- Keeps coolant out of the electrical room in an arm's cast base, between its milled underside and a bolted steel floor plate.
- Datum: slewing axis; y to the rear.
- Plate outline: a circle of 304 mm radius, joined with 20 mm fillets to a box 346 wide that ends at y 560.
- Iron to seal on: a round rim from radius 279 outward, side walls from x ±158 to ±172, an end wall from y 542 to 560.
- 21 M5 screws: on radius 292, at every 25.7° from 12.9°, without the three inside the box; at x ±165, y 320, 420 and 520; at y 551, x ±35 and ±105.
- The 4.76 mm plate can't be pulled down hard between screws.
- Opened for service now and then; 150 a year.

A thin plate with screws up to about 150 mm apart needs a soft seal that closes under little force. Closed-cell foam does that and soaks up no coolant. It is 3 mm thick and is pressed to 2 mm, which leaves 1 mm to take up unevenness. Nothing stops the plate at 2 mm, and screws at their usual torque would crush the foam nearly flat. So each screw gets one and a quarter turns, at 0.8 mm a turn, from where the plate just touches the foam, and thread locker holds it there.

The gasket follows the plate's outline as a single band, cut in one piece so that there are no joints to leak. The band is 24 mm wide. On the round rim that puts the screws in its middle. Along the box it overhangs the 14 mm walls inward by 9 mm, which does no harm and keeps the strip from tearing when it is handled.

The holes are 5.5 mm. At least 5 mm of foam remains outside each of them, so the seal runs on past the screws.

The part in OpenSCAD (millimetres):

```openscad
// Floor gasket.

$fn = 96;

CLEAR_5 = 5.5;  // ISO 273
BOX_W = 340;
BOX_END = 560;
BOX_WALL = 14;
FLOOR_R = 304;  // closes the base from below
FLOOR_SCREWS = [584, 14];
FOAM_T = 3;  // the gaskets of floor plate and connector plate
FOAM_W = 24;
eps = 0.5;

function polar(r, angle) = [r * cos(angle), r * sin(angle)];

// Spots on a bolt circle, the first half a step off the x axis.
function bolt_circle(d, count) = [for (k = [0 : count - 1]) polar(d / 2, (k + 0.5) * 360 / count)];

FLOOR_SPOTS = concat(
    [for (p = bolt_circle(FLOOR_SCREWS[0], FLOOR_SCREWS[1])) if (p[1] < 0 || abs(p[0]) > BOX_W / 2) p],
    [for (side = [-1, 1], y = [320, 420, 520]) [side * (BOX_W - BOX_WALL + 4) / 2, y]],
    [for (x = [-105, -35, 35, 105]) [x, BOX_END - 9]]
);

module oblong(x0, x1, y0, y1, r) {
    hull()
        for (x = [x0 + r, x1 - r], y = [y0 + r, y1 - r])
            translate([x, y]) circle(r);
}

module floor_outline(less = 0) {
    // fillets of 20 where the box meets the round
    offset(r = -20) offset(delta = 20)
        union() {
            circle(FLOOR_R - less, $fn = 360);
            oblong(less - BOX_W / 2 - 3, BOX_W / 2 + 3 - less, 0, BOX_END - less, 8);
        }
}

module floor_plate_blank() {
    difference() {
        floor_outline();
        for (spot = FLOOR_SPOTS)
            translate(spot) circle(d = CLEAR_5);
    }
}

difference() {
    linear_extrude(FOAM_T) floor_plate_blank();
    translate([0, 0, -eps])
        linear_extrude(FOAM_T + 2 * eps) floor_outline(FOAM_W);
}
```
